A boat's instrument case must not stand in the water that runs over the deck. Two bearers, one near the front and one near the back, hold it up.

- The case with its contents weighs about 40 kg. Its flat underside is 700 mm wide.
- Each bearer is held by two M8 x 80 bolts, 300 mm either side of the middle. They also pass through 24 mm of panel and case above and 5 mm of aluminium deck below, then take lock nuts 9.2 mm high.
- At least 30 mm must stay free under the case.
- Always wet, fresh or salt; hot sun and frost. It must not scratch the case or corrode the deck.
- 12 a year.

Timber would soak and rot here, and metal would hold salt water against the deck. I choose HDPE, which takes up no water and is soft enough for a plastic case.

The bolts set the height. Of their 80 mm, 24 + 5 + 9.2 are spoken for, which leaves 41.8. A standard 40 mm square bar fits and gives 10 mm more than the free height asked for. Square bar also makes the seat 40 mm wide, so the bearer can't roll while the case is lowered on.

Length is 680 mm, within the case's flat underside and with 40 mm beyond each bolt. The two holes are 9 mm. The work is two saw cuts and two holes. HDPE creeps under a tight bolt, so the lock nuts matter: they stay put as the clamping force drops.

The model, in CadQuery:

```python
"""Bearer."""

import cadquery as cq

CLEAR = {3: 3.4, 4: 4.5, 5: 5.5, 6: 6.6, 8: 9, 10: 11}  # clearance holes


def grid(x, y):
    """The four corners of a centred pattern."""
    return [(i * x, j * y) for j in (-1, 1) for i in (-1, 1)]


BEARER = 40
BEARER_L = 680
CASE_BOLTS = grid(300, 220)

result = (
    cq.Workplane("XY")
    .box(BEARER_L, BEARER, BEARER, centered=(True, True, False))
    .pushPoints([(x, 0) for x, _ in CASE_BOLTS[:2]])
    .circle(CLEAR[8] / 2)
    .cutThruAll()
)
```
